- Carries a profile guide on a welded rail bed and sets it straight.
- The guide is 45 mm wide. Its sides are square for the lowest 12 mm. Its base must lie 20 mm above the bed's tube.
- M12 screws every 105 mm along the guide's middle reach 19 mm below its base.
- Each run is 11,970 mm long. The shop's largest machine works on about 2 m at a time.
- Guide blocks load it with about 6 kN each, and the carriage also pushes sideways.
- The bed distorts by some millimetres when it is welded.
- 720 lengths a year.

Since the bed moves when welded, the true surface has to be cut afterwards. The seat therefore starts as 70 × 25 mm S235 flat bar, sawn and welded on, and is then milled down to 20 mm. The 5 mm of stock takes up the distortion.

The cut stops 22.5 mm from the middle, half of the guide's width. That leaves a shoulder 5 mm high and 12.5 mm wide, which bears on the square part of the guide's side, so the guide is pushed against it and needs no aligning by gauge.

Each length is 1,995 mm: 19 screw pitches, and what the machine reaches at a time. Six make a run with the pitch unbroken. The M12 threads go right through, so a screw holds over 19 of the 20 mm. In the seat alone that leaves only 1 mm under its end, and where the bed has risen by more than this, the milled seat is too thin: the screw would strike the tube before it clamped the guide. So the holes are drilled 10.2 mm and tapped on the welded bed, after milling, and run on through the tube's 8 mm wall. That leaves 20 + 8 - 19 = 9 mm under the screw's end.

The threads in the wall are asked of the bed tube's designer: 57 of M12 in each 6 m tube, 105 mm apart and 26 mm outside the tube's middle, not drilled before the seats are milled. This model has the seat's share of them, right through its 20 mm.

The model, in OpenSCAD:

```openscad
// Guide seat.

$fn = 96;
eps = 0.01;

// milled on the welded bed, which leaves a shoulder for the guide
SEAT_W = 70;
SEAT_T = 20;
SEAT_STOCK = 25;
SEAT_COUNT = 6;  // lengths in a run, each as long as one pass of the gantry
GUIDE_W = 45;
GUIDE_PITCH = 105;
GUIDE_SCREWS = 114;
GUIDE_THREAD = 12;

seat_screws = GUIDE_SCREWS / SEAT_COUNT;
GUIDE_SEAT_L = GUIDE_PITCH * seat_screws;
GUIDE_SHOULDER = GUIDE_W / 2;

function spaced(pitch, count, middle = 0) =
    [for (k = [0 : count - 1]) middle + pitch * (k - (count - 1) / 2)];

// Threads right through a plate.
module through(points, thread, thickness) {
    for (p = points)
        translate([p[0], p[1], -eps])
            cylinder(d = thread, h = thickness + 2 * eps);
}

// All that is milled off a seat, up to its shoulder.
module seat_step(length, shoulder) {
    front = -SEAT_W / 2 - 2;
    translate([-length / 2 - 10, front, SEAT_T])
        cube([length + 20, shoulder - front, SEAT_STOCK - SEAT_T + eps]);
}

// Its threads are tapped on the welded and milled bed, and run on through the tube's wall.
module guide_seat() {
    difference() {
        translate([-GUIDE_SEAT_L / 2, -SEAT_W / 2, 0])
            cube([GUIDE_SEAT_L, SEAT_W, SEAT_STOCK]);
        seat_step(GUIDE_SEAT_L, GUIDE_SHOULDER);
        through([for (x = spaced(GUIDE_PITCH, seat_screws)) [x, 0]], GUIDE_THREAD, SEAT_T);
    }
}

guide_seat();
```
